Air for the sealing bags has to get through the rear wall of a moving vacuum lid. The wall is 3 mm stainless 304 with a 17 mm hole. Inside, a G1/8 elbow for 6 mm hose screws on; outside, a G1/8 elbow for 10 mm hose. Both threads need the full 8.5 mm depth.

Measured outward from the wall's outer face, the levers that swing the lid sweep the space from 16 to 28 mm, but never come nearer than 31 mm to the hole's axis. The outer hose hangs down past them, so its elbow has to start beyond. Inside there are 47 mm from the wall to the nearest part, of which the elbow takes 20.

The chamber goes down to about 2 kPa, and the passage must not leak at the wall. The hose tugs on it at every swing. Six hundred a year.

A turned tube welded into the wall gives a permanent seal and a firm root for the tugging hose, with no gasket to age. Stainless 304 matches the lid.

Outside, the body is 20 mm in diameter and 33 mm long, which starts the elbow 5 mm beyond the levers. Its shoulder overlaps the 17 mm hole by 1.5 mm all round, so it sits square for welding. A 16.9 mm spigot centres it in the hole and reaches 8 mm past the wall inside. With the elbow's 20 mm that uses 28 of the 47 mm available.

Both ends are tapped G1/8, 8.5 mm deep, and joined by a 6 mm bore. The spigot keeps 3.6 mm of wall around the thread, and the body 5 mm.

All its features are round and on one axis, so it comes from bar on the lathe.

CAD program (FreeCAD, mm):

```python
"""Lid union."""

import FreeCAD as App
import Part
from FreeCAD import Vector

CHAMFER = 0.5
LID_T = 3  # the lid's wall
SPIGOT_PLAY = 0.1
UNION_D, UNION_BORE, UNION_HOLE_D, UNION_OUT, UNION_IN = 20, 6, 17, 33, 8
G18 = (9.73, 0.907)  # ISO 228
PORT_DEPTH = {G18: 8.5}  # ISO 1179
UP = Vector(0, 0, 1)
DOWN = Vector(0, 0, -1)


def drill(shape, diameter, depth, start, way=UP):
    return shape.cut(Part.makeCylinder(diameter / 2, depth, start, way))


def tap(shape, diameter, pitch, depth, start, way):
    """Blind threads, drilled three pitches deeper."""
    shape = drill(shape, diameter, depth, start, way)
    return drill(shape, round(diameter - pitch, 1), depth + 3 * pitch, start, way)


inner, body, spigot = -LID_T - UNION_IN, UNION_D / 2, (UNION_HOLE_D - SPIGOT_PLAY) / 2

part = Part.makeCone(spigot - CHAMFER, spigot, CHAMFER, Vector(0, 0, inner)).multiFuse([
    Part.makeCylinder(spigot, -inner - CHAMFER, Vector(0, 0, inner + CHAMFER)),
    Part.makeCylinder(body, UNION_OUT - 1),
    Part.makeCone(body, body - 1, 1, Vector(0, 0, UNION_OUT - 1)),
]).removeSplitter()
part = drill(part, UNION_BORE, UNION_OUT - inner, Vector(0, 0, inner))
part = tap(part, *G18, PORT_DEPTH[G18], Vector(0, 0, inner), UP)
part = tap(part, *G18, PORT_DEPTH[G18], Vector(0, 0, UNION_OUT), DOWN)

result = part
Part.show(result)
```
